A tablet on a robot's head is tilted by hand about a level axis. This part is the fixed side of that pivot.

Datum: the tilt axis.
- It stands on a flat bar, 36 mm deep from front to back, whose top is 72 mm below the axis. Two M5 screws, 18 mm apart from front to back, come up through the bar and reach 8 mm in.
- A 9.96 mm pivot pin passes through and must turn freely.
- Friction washers, 32 mm across, are squeezed against both sides with 320 N.
- The tablet's cradle has a curved slot of 21 mm radius below the axis. A bought shoulder screw, 6 mm with an M5 thread 9.5 mm long, must stand fixed in it on the cradle's side.
- Load: a 50 N shove from the front, 25 mm above the axis and 104 mm to the side.
- Visible to guests; 30 a year.

The friction faces set the size: a 32 mm washer needs a flat all round, so the post is 36 mm wide, the same as the bar, and rises 22 mm above the axis. Its 12 mm top radii still leave the washer fully supported.

It is milled from 6061-T6 and anodised black. The thickness is 24 mm, which gives the pin a long 10 mm reamed bore and leaves 9.5 mm of metal on each side of the foot screws. The shove bends the foot by 50 x 97 / 5,184, about 1 MPa, and its 104 mm to the side twist the post by about as much, so strength isn't the issue.

The stop screw's M5 thread is 21 mm below the axis and 12 mm deep, tapped from the same face as the bore is reamed, so the two agree with the cradle's slot. The foot has two M5 threads, 10 mm deep.

The part in CadQuery (millimetres):

```python
"""Head post. z runs along the tilt axis from the friction face, y is up."""

import cadquery as cq

LEAD = 0.5  # lead-in chamfer
PITCH = {3: 0.5, 4: 0.7, 5: 0.8, 6: 1, 8: 1.25}
TAP_DRILL = {3: 2.5, 4: 3.3, 5: 4.2, 6: 5, 8: 6.8}
NECK_TOP = 1363
PLUG_FLANGE = 3
BAR_Z = NECK_TOP + PLUG_FLANGE
BAR_W = 36
BAR_H = 32
BAR_TOP = BAR_Z + BAR_H
HEAD_POST_T, HEAD_POST_H, HEAD_POST_SCREWS = 24, 94, 18
TILT_Z = 1470
PIN_D = 10
STOP_PIN_R = 21


def tap_drill_depth(size, depth):
    return depth + 3 * PITCH[size]


def tap(places, size, depth):
    """Blind tapped holes, drilled three pitches deeper than the thread."""
    return places.cboreHole(TAP_DRILL[size], size, depth, tap_drill_depth(size, depth))


HEAD_POST_THREAD = 10
STOP_PIN_THREAD = 12

post = (
    cq.Workplane("XY")
    .center(0, BAR_TOP - TILT_Z + HEAD_POST_H / 2)
    .rect(BAR_W, HEAD_POST_H)
    .extrude(HEAD_POST_T)
    .edges("|Z and >Y")
    .fillet(12)
)
post = post.faces("<Z").workplane(origin=(0, 0, 0)).cskHole(PIN_D, PIN_D + 2 * LEAD, 90)
post = tap(post.faces("<Z").workplane(origin=(0, -STOP_PIN_R, 0)), 5, STOP_PIN_THREAD)
post = tap(
    post.faces("<Y")
    .workplane(origin=(0, BAR_TOP - TILT_Z, HEAD_POST_T / 2))
    .pushPoints([(x, 0) for x in (-HEAD_POST_SCREWS / 2, HEAD_POST_SCREWS / 2)]),
    5,
    HEAD_POST_THREAD,
)

result = post
```
